The drive electronics of a survey boat sit on one plate, which leads their heat to a water-cooled box underneath. 150 plates a year.

Datum: plate centre, x across, y forward.
- Box below: 80 mm wide, 144 mm long, with upright walls at its edges. M4 screws at x ±32, y ±64.
- Two speed controllers, 32 x 76 mm, centred at x ±84, with M3 screws from below at y ±30.
- Converter: M3 screws from below at x ±20, y -55. The box's top has an 8 mm hole under each, which takes its head.
- Power board: four self-clinching M3 standoffs, for 4.2 mm holes, at x ±53, y 52 and -30.
- Four posts for a second tray: M3 screws from below at x ±100, y ±64.
- The loaded plate goes in flat through a 226 x 154 mm hatch opening.
- Heat: 24 W, taken as all from the speed controllers. Damp air.

Each controller's 12 W must travel sideways, from x 84 to the box wall at x 40. In 3 mm of 5052 aluminium, 144 mm long, that costs 12 x 0.044 / (138 x 0.000432) = 9 K if the heat spreads over the whole length, and 17 K if it stays within the controller's 76 mm. A test must show where between them it lies. The same 3 mm holds the clinched standoffs.

The outline is 216 x 144 mm with 8 mm corners. It passes the hatch with 5 mm to spare on every side, and it covers the box's full length for contact.

Everything else is holes, so the plate is laser-cut flat: 3.4 mm for M3 screws, 4.5 mm for the M4 screws into the box, and 4.2 mm for the standoffs. It is anodised, with masking.

The part in CadQuery (millimetres):

```python
"""Heat plate."""

import cadquery as cq

CLEAR = {3: 3.4, 4: 4.5, 5: 5.5}  # ISO 273
STANDOFF_HOLE = 4.2
TRAY_W = 216
TRAY_L = 144
TRAY_R = 8
HEAT_T = 3
POSTS = [(x, y) for x in (-100, 100) for y in (-64, 64)]
COOLER_SCREWS = [(x, y) for x in (-32, 32) for y in (-64, 64)]
BOARD_INSET = 5
POWER_BOARD = (116, 92)
POWER_BOARD_Y = 11
SPEED_CONTROLLER = (32, 76, 16, 60, [(-84, 0), (84, 0)], {"plus": (5, 12), "minus": (-5, 12), "pulse": (0, -28)})
CONVERTER = (52, 26, 20, 40, [(0, -55)], {"in": (-16, -7)})
SIDES = (-1, 1)


def unit_holes(*units):
    """The screw holes of bought units on their plate: two along each one's longer side."""
    return [(x + s * span / 2 * (w > l), y + s * span / 2 * (w <= l)) for w, l, h, span, places, sockets in units for x, y in places for s in SIDES]


def board_holes(size, y=0):
    return [(s * (size[0] / 2 - BOARD_INSET), y + k * (size[1] / 2 - BOARD_INSET)) for s in SIDES for k in SIDES]


HEAT_UNITS = unit_holes(SPEED_CONTROLLER, CONVERTER)
POWER_HOLES = board_holes(POWER_BOARD, POWER_BOARD_Y)


def plate(width, length, corner, thickness, *holes):
    """A flat plate with round corners; holes are (diameter, places)."""
    flat = cq.Workplane("XY").rect(width, length).extrude(thickness).edges("|Z").fillet(corner)
    for d, places in holes:
        flat = flat.cut(cq.Workplane("XY").pushPoints(places).circle(d / 2).extrude(thickness))
    return flat


result = plate(TRAY_W, TRAY_L, TRAY_R, HEAT_T, (CLEAR[3], POSTS + HEAT_UNITS), (STANDOFF_HOLE, POWER_HOLES), (CLEAR[4], COOLER_SCREWS))
```
